- Sits in the middle of a rotor hub and keeps two rubber O-rings in their places, one on each side.
- Hub: a 13 mm bore right through. A steel spindle of 7.99 mm runs along its axis.
- Hard dampers close the bore from both ends. Their inner faces are 15.1 mm apart, and they carry the spindle's side load.
- O-rings: 8 mm inside, 3 mm cord, one against each damper. They centre the spindle lengthwise, so they must be held but not crushed.
- The spindle tilts by about 0.3° and must not rub here.
- Greased, at 1,550 rpm.
- 30 a year.

How long the sleeve is decides how much room the rubber gets. Between spindle and bore an O-ring has 2.5 mm, so its 3 mm cord is already squeezed by 17%. It then needs space to spread. I give it 3.35 mm lengthwise: 8.4 mm² for a cord of 7.1 mm², so 84% full. That leaves 15.1 − 2 × 3.35 = 8.4 mm for the sleeve.

The outside is 12.9 mm, an easy slide into the hub. The bore is 9 mm and stands 0.5 mm clear of the spindle all round, so the tilt never closes it and the side load stays on the dampers.

Acetal, turned from bar, is light, takes no harm from grease and can't score the hub. Chamfers of 0.3 mm ease it into the bore.

CAD program (build123d, mm):

```python
"""Damper sleeve."""

import math
from build123d import *

HUB_BORE = 13
DAMPER_SLEEVE = 4.2
DAMPER_D = HUB_BORE - 0.1  # of the dampers' noses and their sleeve


def outline(corners, radius=0):
    """A face through corners (x, y) or (x, y, radius)."""
    points, bends = [Vector(c[0], c[1]) for c in corners], []
    for k, b in enumerate(points):
        r = corners[k][2] if len(corners[k]) > 2 else radius
        u, v = (points[k - 1] - b).normalized(), (points[(k + 1) % len(points)] - b).normalized()
        half = math.radians(u.get_angle(v)) / 2
        bends.append((b + u * (r / math.tan(half)), b + (u + v).normalized() * (r / math.sin(half) - r), b + v * (r / math.tan(half))) if r else (b,))
    edges = []
    for bend, following in zip(bends, bends[1:] + bends[:1]):
        if len(bend) > 1:
            edges.append(Edge.make_three_point_arc(*bend))
        if (bend[-1] - following[0]).length > 1e-6:
            edges.append(Edge.make_line(bend[-1], following[0]))
    return Face(Wire(edges))


def turn(profile, edge=0.3, place=Location(), mode=Mode.ADD):
    """Revolves a profile of (diameter, z) or (diameter, z, radius) about z; square outer edges get a chamfer."""
    points = [Vector(p[0] / 2, p[1]) for p in profile]
    hand = math.copysign(1, sum(a.cross(b).Z for a, b in zip(points, points[1:] + points[:1])))
    corners = []
    for k, b in enumerate(points):
        u, v = points[k - 1] - b, points[(k + 1) % len(points)] - b
        if edge and b.X and len(profile[k]) == 2 and abs(u.dot(v)) < 1e-6 and v.cross(u).Z * hand > 0 and min(u.length, v.length) > 2.9 * edge:
            corners += [tuple(b + w.normalized() * edge)[:2] for w in (u, v)]
        else:
            corners.append((b.X, b.Y, *profile[k][2:]))
    add(place * Solid.revolve(Plane.XZ * outline(corners), 360, Axis.Z), mode=mode)


def tube(outer, inner, z0, z1, edge=0):
    turn([(inner, z0), (outer, z0), (outer, z1), (inner, z1)], edge)


with BuildPart() as part:
    tube(DAMPER_D, 9, -DAMPER_SLEEVE, DAMPER_SLEEVE, 0.3)

result = part.part
```
